A stuffed toy of about 410 g stands on this piece, which closes the underside of its fur body. The body's hem is an oval, 104 mm across and 80 mm front to back, and lies flat 1 mm above the floor; the fur's 6 mm seam allowances fold inward and rest on the piece's upper face. A care label 20 mm wide is caught in the seam at the back. The toy lives indoors on shelves and is wiped clean, and 30,000 pieces are needed a year.

The piece has to cover the hem, lie flat and take a seam all round. Long pile would lift the toy and let it rock, so I use short plush, 1.0 mm thick.

The outline is a plain oval of 105 x 81 mm, about half a millimetre beyond the hem on every side, so the seam always finds cloth. The fur brings its own folded allowances, which lie on top, so this piece needs no turned edge and stays one flat layer.

A flat shape without folds or darts suits a steel-rule die. It cuts every oval alike, and the hem then meets it without puckers.

CAD program (build123d, mm):

```python
"""Base."""

from collections import namedtuple
from build123d import *

Form = namedtuple("Form", "rows start depth")  # a stuffed form: (half width, height) rows, their first direction, depth over width
BASE_T = 1.0
TRUNK = Form(((52, BASE_T), (63, 10), (75, 25), (86.5, 50), (91.5, 80), (91, 116), (85.5, 150), (75, 170), (63.2, 184), (47, 197), (26, 206), (0.3, 209)), (1, 0.65), 0.77)
BASE_W = 2 * TRUNK.rows[0][0] + 1
width = BASE_W
depth = BASE_W * TRUNK.depth
thick = BASE_T

with BuildPart() as piece:
    with BuildSketch():
        Ellipse(width / 2, depth / 2)
    extrude(amount=thick)

result = piece.part
```
